The wrist of a 50 kg robot arm swings in a fork. A reducer carries one side; this part carries the other through a ball bearing, 40 mm in bore and 15 wide. Measured inward from the outer face of the fork's cheek, the bearing lies from 38 to 53 mm, in the swinging wrist. The cheek is 138 mm across and 32 mm thick, with a 72 mm bore and four M8 threads on a 116 mm circle at 45°.

The part goes in from outside after the wrist is in place, and must close the bore against dust. Take a radial load of 3 kN at the bearing. The wrist swings ±125°. 60 a year.

A cover and a bearing journal in one piece keep the journal square to the cheek, so it is turned from C45 steel, with pilot and journal cut in one setting.

The cover is 136 mm across and 14 thick. Four M8 screws sit in counterbores with 5 mm of steel under their heads, and the heads end below the face. A 71.95 mm pilot, 12 mm long, centres it in the cheek's bore and takes the radial load off the screws.

From there a 48 mm neck runs in to 38 mm, where its shoulder meets the bearing's inner ring. The seat is 40.01 mm, a light press. The neck's root is the most loaded place: 3 kN x 33.5 mm = 100 N m gives 9 MPa. Strength is ample, because the bearing's bore sets the size.

The outside is powder-coated; the journal stays bare, and so do the pilot and the face that lies on the cheek: 0.06 mm of powder would make the pilot 72.07 mm, too big for its bore.

The part in CadQuery (millimetres):

```python
"""Trunnion."""

import cadquery as cq

CLEAR = {3: 3.4, 4: 4.5, 5: 5.5, 6: 6.6, 8: 9, 10: 11, 12: 13.5, 16: 17.5, 20: 22}
SPOT = {3: 6.5, 4: 8, 5: 9.5, 6: 11, 8: 14.5, 10: 17.5, 12: 19.5, 16: 26, 20: 33}  # counterbores and spot faces
PLAY = 0.05
WRIST_FORK = dict(out=100, cheek_d=138, circle=116, screw=8, trunnion_bore=72)
WRIST_BODY = dict(half=62, bearing=(40, 68, 15))


def make_trunnion():
    """Closes the idle cheek and carries the wrist's second bearing; z = 0 is the cheek's face."""
    k, (bore, _, width) = WRIST_FORK, WRIST_BODY["bearing"]
    pilot, seat, shoulder = (k["trunnion_bore"] - PLAY) / 2, bore / 2 + 0.005, WRIST_BODY["half"] - k["out"]
    cheek = k["cheek_d"] / 2
    trunnion = (
        cq.Workplane("XZ")
        .polyline([(0, 14), (cheek - 5, 14), (cheek - 1, 10), (cheek - 1, 0), (pilot, 0), (pilot, -11), (pilot - 1, -12), (seat + 4, -12), (seat + 4, shoulder),
                   (seat, shoulder), (seat, shoulder - width + 1), (seat - 0.5, shoulder - width), (0, shoulder - width)])
        .close()
        .revolve(360, (0, 0), (0, 1))
    )
    return (
        trunnion.copyWorkplane(cq.Workplane("XY", origin=(0, 0, 14)))
        .polarArray(k["circle"] / 2, 45, 360, 4)
        .cboreHole(CLEAR[k["screw"]], SPOT[k["screw"]], 9, 14)
    )


result = make_trunnion()
```
